Rudders, elevator halves, ailerons and the pilot's rudder bar on an airship all swing on the same small hinge: an aluminium eye between the cheeks of an aluminium fork, with a steel bolt as the pin. Each needs one hinge that also keeps it from sliding along the pin.

- Pin: M6 × 40 socket-head screw, of which the last 24 mm is thread.
- Eye: 20 mm long, with a hole reamed to 10 mm, in which the part must stay put.
- Fork: 24 mm between its cheeks.
- Play along the pin: no more than 0.5 mm each way from the middle.
- Swing: 25° each way, slowly and often.
- Load across the pin: up to 2.6 kN, if one surface jams and takes the pilot's whole effort.
- The eye must not rub on the fork.
- Rain and dust, little care. Nine a year.

Steel turning directly in aluminium would soon wear the eye oval, and the eye is welded to its surface. A pressed-in bush takes the wear and can be replaced. Phosphor bronze runs on a steel bolt with hardly any grease and doesn't mind rain. The bare aluminium round it does, since wet bronze makes it corrode, so the bush is pressed in with wet primer on its outside and none in its bore.

I make it 23 mm long in the 24 mm fork, which leaves the 0.5 mm each way. In a 20 mm eye it stands out 1.5 mm at both ends, so bronze meets the cheeks and the eye never does.

Outside it measures 10.04 mm, an interference of 0.04 mm in the reamed hole. The last millimetre tapers to 9.4 mm, so that it starts straight under the press. The bore is 6.2 mm, loose enough to turn after the press has squeezed it slightly. At 2.6 kN the pressure is 2,600 / (6 × 23) = 19 MPa, modest for bronze at this speed.

That holds only on a plain shank, and the M6 × 40 screw is too short to give one. Its shank ends at most 16 mm under the head, while the bush reaches to 26.5 mm, so over 10 mm of the bronze would turn on thread and be filed away. I'm therefore asking the pin's designer for an M6 × 55, which is plain for at least 26 mm, with a 1.6 mm washer under its nut. No hinge should go together without them. At worst the bush's last millimetre then lies over the thread's run-out, and the rest bears 2,600 / (6 × 22) = 20 MPa. The longer pin is just as thick, so the bush's own sizes suit it. The model below is the bush alone.

The part in CadQuery (millimetres):

```python
"""Hinge bush."""

import cadquery as cq

HINGE_BUSH = 23


def turned(profile, bore=0):
    """A round piece about z; profile: (diameter, z) along its outside."""
    points = [(bore / 2, profile[0][1]), *[(d / 2, z) for d, z in profile], (bore / 2, profile[-1][1])]
    return cq.Workplane("XZ").polyline(points).close().revolve(360, (0, 0, 0), (0, 1, 0))


def hinge_bush(length):
    return turned([(10.04, -length / 2), (10.04, length / 2 - 1), (9.4, length / 2)], bore=6.2)


def make_hinge_bush():
    """Pressed in with wet primer on its outside and none in its bore. It needs the plain shank of an M6x55 pin."""
    return hinge_bush(HINGE_BUSH)


result = make_hinge_bush()
```
